A thin steel band is pulled tight round a vacuum pump to press a heating mat against it. The band's two ends are bent outward as lugs, and three screws draw them together. Sheet this thin would buckle between the screws, so each lug needs a backing. Heights are from the band's lower rim.

- Lug: 0.8 mm stainless sheet, from 1 to 195 mm high.
- M4 screws at 20, 98 and 176 mm; each pulls with 65 N through a spring 7 mm across.
- The lug is flat from 6.4 mm inside the screw line, where its bend begins, to 6.9 mm outside it, where it ends.
- Spread the pull over the lug's whole height, without lasting bend.
- Up to 70 °C, within reach of hands.
- Two per pump, 600 a year.

The part is a small beam: three screws push one way and the lug pushes back along its length. Three times 65 N over the lug's 194 mm is 1.005 N/mm. The moment peaks between two screws, 66 mm from the bar's end and 65 mm from the lug's: 65 × 46 − 1.005 × 65² / 2 = 870 N·mm.

There the bar is 12 mm wide. At 3 mm thick, with its edges broken, it sees 49 MPa, well under the yield of 304, about 205 MPa. At the middle hole only 7.5 mm of width is left, but the moment is 340 N·mm, which gives 31 MPa. At 1 mm thick the bar would see some 450 MPa and stay bent.

The 12 mm width fits the flat strip of the lug with 0.4 mm to spare at the bend, so the bar lies flat. At 196 mm long it backs the lug right to both ends.

A plain strip with three holes is laser cut from sheet. It needs no bend, and both lugs take the same piece. Laser cutting leaves edges and corners sharp where hands reach them, so all the outer ones are then broken by 0.3 mm. The rims of the holes lie covered, under the screws' springs and nuts and against the lug.

CAD program (OpenSCAD, mm):

```openscad
// Draw bar, lying down: x is the height from the band's lower rim.

$fn = 96;

BAND_H = 196;
LUG_HOLES = [20, BAND_H / 2, BAND_H - 20];
BAR_W = 12;
BAR_T = 3;
EDGE = 0.3;  // break on all outer edges and corners, which hands reach
eps = 0.01;

module holes(places, d, depth) {
    for (p = places)
        translate([p[0], p[1], -depth - eps])
            cylinder(d = d, h = depth + 2 * eps);
}

difference() {
    hull()
        for (cut = [[0, EDGE, EDGE], [EDGE, 0, EDGE], [EDGE, EDGE, 0]])
            translate([0, -BAR_W / 2, -BAR_T / 2] + cut)
                cube([BAND_H, BAR_W, BAR_T] - 2 * cut);
    translate([0, 0, BAR_T / 2])
        holes([for (x = LUG_HOLES) [x, 0]], 4.5, BAR_T);
}
```
